Left front arm of a folding toy quadcopter. Datum: fold axis x = 0, motor axis z = 0, x outward; mm.

- Fold: 109.5° rearward on vertical pins, 4.66 at their feet, between faces at z = -3.1 and 4.1. A sprung bump, 1.9 across, presses the root with 3.7 N at 208.5° from x (anticlockwise from above) when open and 99° when folded. Assembly pushes it in from above. An open stop meets the forward flank, up to 7.4 out. Folded, the other flank lies against a stop on the body at x = 21 to 23.5.
- Motor: 8 x 16 can lying along x from 44.2 to 60.2, about 1 W of heat, two 0.6 leads to the body.
- Rotor axis: x = 70, in two bushes 4.6 x 2 with outer faces at z = -1.9 and 7.3. The gear below is 16.6 across.
- Covers close the underside at z = -5.2; 1.4 x 4 screws at x = 24, 40 and 80.2.
- A guard clips on at the outer end.

The rotor lifts 0.5 N, turns clockwise and reacts with 4.5 mN m. Crashes happen. 200,000 a year.

Motor, gear and leads all go in from below, so the arm is a trough with a closed top. It moulds in ABS with a straight pull and 1.05 mm walls. The beam is 11 mm wide, just enough round the 8 mm can, and swells to a 19.4 mm pod over the gear.

Two ribs cradle the motor with 0.03 mm of squeeze, and end ribs fix it lengthwise. Four slots above it let the rotor's wash in. A tower hangs from the pod's roof and holds both bushes in one piece, so they stay in line.

The root is a barrel 7 mm high round a pivot tube, with a window for the leads. Two notches hold the arm at the ends of its fold, which the body's stops set. The open one has a 25° ramp, because folding pushes the spring toward its root and a steep flank would wedge. Funnels above the notches spread the spring as it is fitted. A cored block backs the stop's face. Two dots mark the arm for clockwise blades.

The part in build123d (millimetres):

```python
"""Front arm left."""

import functools
import math
from build123d import *

THIN = 1.05
DRAFT, RIB_DRAFT = 1.0, 0.6
LEAD = 0.3  # lead-in chamfers
SMALL = dict(d=1.4, length=4, pilot=1.1, clear=1.7, sink=3.1, boss=3.2)
FRONT = dict(y=-30.5, z=41, length=70, open=-28.5, folded=81, stop=7.4, core=2)
REAR = dict(y=41.5, z=19.3, length=65, open=22, folded=-81, stop=6.3, core=1.3)
CORNERS = {
    "front left": dict(arm=FRONT, side=1, hand=-1, hub=67, folds=(28, 22)),
    "front right": dict(arm=FRONT, side=-1, hand=1, hub=-22, folds=(-52.5, -83)),
    "rear left": dict(arm=REAR, side=1, hand=1, hub=22, folds=(-26, -34)),
    "rear right": dict(arm=REAR, side=-1, hand=-1, hub=72, folds=(73, 10)),
}
ARM_TOP, ARM_RIM, ARM_HALF, NECK_HALF = 5.1, -5.2, 5.5, 4.7
ROOT_TOP, ROOT_BOTTOM, ROOT_R, ROOT_TUBE_R = 4, -3, 5.5, 3.4
PIVOT_D = 4.8
ROOT_END, ROOT_RAMP = 12, 15
FLARE_START = -24  # from the rotor
NECK_ROWS = [(0, NECK_HALF, ROOT_TOP, 1.6), (ROOT_END, NECK_HALF, ROOT_TOP, 1.6), (16, 5, ARM_TOP, 1.8), (21, ARM_HALF, ARM_TOP, 2)]  # x, half width, top, edge radius
FLARE_ROWS = [(FLARE_START, ARM_HALF, ARM_TOP, 2), (-19.2, 5.65, ARM_TOP, 2.1), (-14.4, 6.3, ARM_TOP, 2.6), (-9.6, 7.5, ARM_TOP, 3.6), (-4.8, 8.4, ARM_TOP, 4.8), (0, 8.6, ARM_TOP, 5.4)]
POD_R = 9.7
POD_TOP = 7.3
POD = [(0, ARM_RIM), (POD_R, ARM_RIM), (9.6, 0), (9.1, 0.4), (9, POD_TOP, 3.2), (0, POD_TOP)]
POD_ROOM = [(0, ARM_RIM - 1), (8.65, ARM_RIM - 1), (8.55, -0.6), (8.05, -0.2), (7.95, POD_TOP - THIN, 2.2), (0, POD_TOP - THIN)]
POD_BLEND = [(-13.4, 3.6, ARM_TOP - 0.1, 2), (-10, 4.4, 5.7, 2.6), (-6, 5.2, POD_TOP - 0.15, 3.4)]  # the ramp from the beam up to the pod, rows as for the neck
EAR_X, EAR_R, EAR_FLANK, EAR_ROOT, EAR_SEAT, EAR_TOP = 10.2, 2.3, 33, 7.6, -4, 0.3  # screw ear at the pod's outer end; its flanks run out into the pod
EAR_PILOT = 3.4
LUG_X, LUG_D, LUG_TOP = 9.2, 2.6, 3.2  # takes the clip of a propeller guard
ARM_VENTS = [(x, y) for x in (-22.5, -17.5) for y in (-1.7, 1.7)]
ARM_VENT = (3.6, 1.1)
HAND_DOTS, DOT_D, DOT_DEPTH = {1: (0,), -1: (-0.9, 0.9)}, 1, 0.25  # match blades to arms: one dot anticlockwise, two clockwise
ARM_DOT_X = 4.5  # from the rotor
LEAD_WINDOW_HALF, LEAD_WINDOW_TOP = 3.6, 0
NOTCH_D, NOTCH_DEPTH, NOTCH_FLOOR, NOTCH_LEAD = 2, 0.5, -0.1, 0.75
NOTCH_RAMP = 25  # slope of the flank that pushes the detent's leg toward its root; a steep one would wedge it
COVER_GAP = 0.15
COVER_SCREW_X = -30
COVER_SEAT = -2.9
UNDERCOVER_SCREW_X = 24
MOTOR_D, MOTOR_L, MOTOR_FACE = 8, 16, -9.8  # coreless motor 816
CRADLES, CRADLE_T, CRADLE_SQUEEZE = (-25, -12), 1.2, 0.03
BUSH_D = 4.6
BUSH_L = 2
BUSH_PRESS = 0.06
TOWER_D, TOWER_BORE, TOWER_BOTTOM, BUSH_TOP = 6.8, 2.6, -1.9, POD_TOP


def tan(degrees):
    return math.tan(math.radians(degrees))


def polar(r, degrees):
    return r * math.cos(math.radians(degrees)), r * math.sin(math.radians(degrees))


def whole(half):
    """The closed outline of which half is the +x side."""
    return [*half, *((-p[0], *p[1:]) for p in reversed(half))]


def rect(x0, x1, y0, y1, r=0):
    return [(x0, y0, r), (x1, y0, r), (x1, y1, r), (x0, y1, r)]


def around(x, y, w, h, r=0):
    return rect(x - w / 2, x + w / 2, y - h / 2, y + h / 2, r)


def outline(points, inset=0.0):
    """A sketch through corners (u, v) or (u, v, radius), moved in by inset."""
    spots = [Vector(p[0], p[1]) for p in points]
    turn = math.copysign(1, sum(a.cross(b).Z for a, b in zip(spots, spots[1:] + spots[:1])))
    corners = []
    for k, (spot, given) in enumerate(zip(spots, points)):
        a, b = (spot - spots[k - 1]).normalized(), (spots[(k + 1) % len(spots)] - spot).normalized()
        spot += Vector(-a.Y - b.Y, a.X + b.X) * (turn * inset / (1 + a.dot(b)))
        if len(given) < 3 or not given[2]:
            corners.append([spot])
            continue
        r, half = max(given[2] - inset * math.copysign(1, turn * a.cross(b).Z), 0.15), math.acos(a.dot(b)) / 2
        corners.append([spot - a * r * math.tan(half), spot + (b - a).normalized() * r * (1 / math.cos(half) - 1), spot + b * r * math.tan(half)])
    edges = []
    for corner, following in zip(corners, corners[1:] + corners[:1]):
        if len(corner) == 3:
            edges.append(Edge.make_three_point_arc(*corner))
        if (following[0] - corner[-1]).length > 1e-6:
            edges.append(Edge.make_line(corner[-1], following[0]))
    return Face(Wire(edges))


def pad(points, z0, z1, inset=0.0, draft=DRAFT, on=Plane.XY, mode=Mode.ADD):
    """An outline drawn out from z0 to z1, narrowing by its draft on the way."""
    first = on.offset(z0) * outline(points, inset)
    if not draft:
        return extrude(first, z1 - z0, dir=on.z_dir, mode=mode)
    return loft([first, on.offset(z1) * outline(points, inset + abs(z1 - z0) * tan(draft))], ruled=True, mode=mode)


def turned(profile, spots=((0, 0),), on=Plane.XY, mode=Mode.ADD):
    """A profile (r, z) turned about the plane's normal at each spot."""
    with BuildPart(mode=Mode.PRIVATE) as one:
        revolve(Plane.XZ * outline(profile), Axis.Z)
    add([on.location * Pos(*spot) * one.part.solid() for spot in spots], mode=mode)


def boss(spots, d, z0, z1, draft=RIB_DRAFT, lead=0.0, on=Plane.XY, mode=Mode.ADD):
    """Round bosses that are d across at their free end z1 and thicken toward z0."""
    way, r = math.copysign(1, z1 - z0), d / 2
    tip = [(r, z1 - way * lead), (r - lead, z1)] if lead else [(r, z1)]
    turned([(0, z0), (r + (abs(z1 - z0) - lead) * tan(draft), z0), *tip, (0, z1)], spots, on, mode)


def bore(spots, d, z0, z1, lead=0.0, draft=0.0, on=Plane.XY, mode=Mode.SUBTRACT):
    """Holes from the mouth z0, where they are d across, to z1."""
    way, r = math.copysign(1, z1 - z0), d / 2
    mouth = [(r + lead, z0), (r, z0 + way * lead)] if lead else [(r, z0)]
    turned([(0, z0), *mouth, (r - (abs(z1 - z0) - lead) * tan(draft), z1), (0, z1)], spots, on, mode)


def slots(spots, w, h, z0, z1, on=Plane.XY, mode=Mode.SUBTRACT):
    """Round-ended slots, w by h."""
    extrude([on.offset(z0) * outline(around(x, y, w, h, min(w, h) / 2)) for x, y in spots], z1 - z0, dir=on.z_dir, mode=mode)


def stop_side(arm, end):
    """The side of the left arm, 1 or -1 along its own y, that meets a stop at that end of its travel."""
    return math.copysign(1, arm[end] - arm["folded" if end == "open" else "open"])


def shifted(spots, at):
    return [(at[0] + x, at[1] + y) for x, y in spots]


def beam_section(x, half, top, radius, depth):
    low = ARM_RIM - bool(depth)
    edge = lambda z: half - depth - (z - ARM_RIM) * tan(DRAFT)
    return Plane.YZ.offset(x) * outline(whole([(edge(low), low), (edge(top - depth), top - depth, radius - depth)]))


@functools.cache
def flare(depth):
    """Where the arm widens into its pod, about the rotor axis."""
    with BuildPart() as body:
        loft([beam_section(*row, depth) for row in FLARE_ROWS])
    return body.part


@functools.cache
def arm_body(length, depth):
    """The arm as a solid, depth below its skin: root barrel, beam, flare and pod."""
    low = ROOT_BOTTOM - bool(depth)
    share = depth / THIN
    pod = [(r + (q[0] - r) * share, z + (q[1] - z) * share, *(c - depth for c in rest)) for (r, z, *rest), q in zip(POD, POD_ROOM)]
    with BuildPart() as body:
        loft([beam_section(*row, depth) for row in [*NECK_ROWS, (length + FLARE_START, *FLARE_ROWS[0][1:])]], ruled=True)
        add(Pos(length, 0) * flare(depth))
        turned(pod, [(length, 0)])
        if not depth:
            loft([beam_section(length + x, *row, 0) for x, *row in POD_BLEND], ruled=True)
        boss([(0, 0)], 2 * (ROOT_R - depth) - 0.1, low, ROOT_TOP - depth, draft=DRAFT)
    return body.part


ROOT_RELIEF = [(-10, -10), (-10, ROOT_BOTTOM), (ROOT_END, ROOT_BOTTOM), (ROOT_RAMP, ARM_RIM), (ROOT_RAMP + 1.5, -6.3), (ROOT_RAMP + 1.5, -10)]
LEAD_WINDOW = whole([(LEAD_WINDOW_HALF + 0.3, ROOT_BOTTOM - 1), (LEAD_WINDOW_HALF, LEAD_WINDOW_TOP)])
EAR_TIP = EAR_X + EAR_R / math.sin(math.radians(EAR_FLANK))
EAR_PLAN = [(EAR_ROOT, -(EAR_TIP - EAR_ROOT) * tan(EAR_FLANK), 0), (EAR_TIP, 0, EAR_R), (EAR_ROOT, (EAR_TIP - EAR_ROOT) * tan(EAR_FLANK), 0)]
spec = FRONT
side = 1

length, ceiling = spec["length"], ARM_TOP - THIN / 2
axis, ear = [(length, 0)], [(length + EAR_X, 0)]
ear_plan, hand = [(length + x, y, r) for x, y, r in EAR_PLAN], next(c["hand"] for c in CORNERS.values() if c["arm"] is spec and c["side"] == side)
bearings = [180 - side * angle for angle in sorted((spec["open"], spec["folded"]))]  # the first notch has the ramp
notches = [polar(ROOT_R - NOTCH_DEPTH + NOTCH_D / 2, bearing) for bearing in bearings]
ramp = Plane((*notches[0], 0), x_dir=(*polar(1, bearings[0] - side * (90 - NOTCH_RAMP)), 0), z_dir=(0, 0, 1))
posts = [(length + COVER_SCREW_X, 0), (UNDERCOVER_SCREW_X, 0)]
motor_r, stop, way = MOTOR_D / 2 - CRADLE_SQUEEZE, spec["stop"], side * stop_side(spec, "open")
with BuildPart() as ribs:  # the motor's cradle and end stops
    for x in CRADLES:
        pad(around(length + x, 0, CRADLE_T, 16), ceiling, -1, draft=RIB_DRAFT)
    pad(whole([(motor_r, -2), (motor_r, motor_r, motor_r)]), length + MOTOR_FACE - MOTOR_L - 1, length, draft=0, on=Plane.YZ, mode=Mode.SUBTRACT)
    for x in (MOTOR_FACE - MOTOR_L - 0.6, MOTOR_FACE + 0.6):
        pad(around(length + x, 0, 1, 16), ceiling, 2.1, draft=0)
    # a cored block leads the open stop's force to the pivot tube; the leads pass under the brace on the other side
    pad(around(stop - 0.7, 0, CRADLE_T, 16), ceiling, LEAD_WINDOW_TOP + 0.2, draft=0)
    pad([(x, way * y) for x, y in ((2.8, -1.1), (stop + 0.2, -1.1), (stop + 0.2, 8), (0, 8), (0, 2.8))], ceiling, ROOT_BOTTOM, draft=RIB_DRAFT)
    add(arm_body(length, THIN / 2), mode=Mode.INTERSECT)
with BuildPart() as part:
    add(arm_body(length, 0))
    pad(ear_plan, ARM_RIM, EAR_TOP - 0.5)
    pad(ear_plan, EAR_TOP - 0.5, EAR_TOP, (EAR_TOP - 0.5 - ARM_RIM) * tan(DRAFT), 45)
    boss([(length + LUG_X, 0)], LUG_D, EAR_TOP - 1, LUG_TOP, draft=DRAFT, lead=0.4)
    add(arm_body(length, THIN), mode=Mode.SUBTRACT)
    pad(ROOT_RELIEF, -10, 10, draft=0, on=Plane.XZ, mode=Mode.SUBTRACT)
    add(ribs.part)
    # root: pivot tube, window for the leads, and a notch for each end of the fold
    pad(LEAD_WINDOW, -8, -2, draft=0, on=Plane.YZ, mode=Mode.SUBTRACT)
    boss([(0, 0)], 2 * ROOT_TUBE_R - 0.15, ROOT_TOP - THIN, ROOT_BOTTOM)
    r, middle = PIVOT_D / 2, (ROOT_TOP + ROOT_BOTTOM) / 2
    waist = r - (ROOT_TOP - LEAD - middle) * tan(RIB_DRAFT)
    turned([(0, ROOT_BOTTOM), (r + LEAD, ROOT_BOTTOM), (r, ROOT_BOTTOM + LEAD), (waist, middle), (r, ROOT_TOP - LEAD), (r + LEAD, ROOT_TOP), (0, ROOT_TOP)], mode=Mode.SUBTRACT)
    pad(around(NOTCH_D / 2, 0, 2 * NOTCH_D, NOTCH_D, NOTCH_D / 2), NOTCH_FLOOR, ROOT_TOP + 1, draft=-RIB_DRAFT, on=ramp, mode=Mode.SUBTRACT)
    boss(notches[1:], NOTCH_D, ROOT_TOP + 1, NOTCH_FLOOR, mode=Mode.SUBTRACT)
    bore(notches, NOTCH_D + 2 * NOTCH_LEAD, ROOT_TOP, ROOT_TOP - 1, draft=40)  # funnels that spread the spring as it is pushed in
    bore([((stop + 1.6) / 2, way * 2)], spec["core"], ROOT_BOTTOM, ROOT_TOP - THIN, draft=RIB_DRAFT)
    # pod: the tower with its two bush seats
    boss(axis, TOWER_D, POD_TOP - THIN, TOWER_BOTTOM)
    bore(axis, TOWER_BORE, TOWER_BOTTOM, POD_TOP, draft=RIB_DRAFT)
    bore(axis, BUSH_D - BUSH_PRESS, TOWER_BOTTOM, TOWER_BOTTOM + BUSH_L, lead=LEAD)
    bore(axis, BUSH_D - BUSH_PRESS, POD_TOP, BUSH_TOP - BUSH_L, lead=LEAD)
    # screw bosses for the covers, and the motor's vents
    boss(posts, SMALL["boss"], ceiling, COVER_SEAT)
    bore(posts, SMALL["pilot"], COVER_SEAT, COVER_SEAT + 3.8, lead=0.2)
    pad(ear_plan, ARM_RIM - 1, EAR_SEAT, -COVER_GAP, 0, mode=Mode.SUBTRACT)
    bore(ear, SMALL["pilot"], EAR_SEAT, EAR_SEAT + EAR_PILOT, lead=0.2)
    slots(shifted(ARM_VENTS, axis[0]), *ARM_VENT, ARM_TOP - THIN - 0.2, ARM_TOP + 1)
    bore([(length + ARM_DOT_X, y) for y in HAND_DOTS[hand]], DOT_D, POD_TOP, POD_TOP - DOT_DEPTH)

result = part.part
```
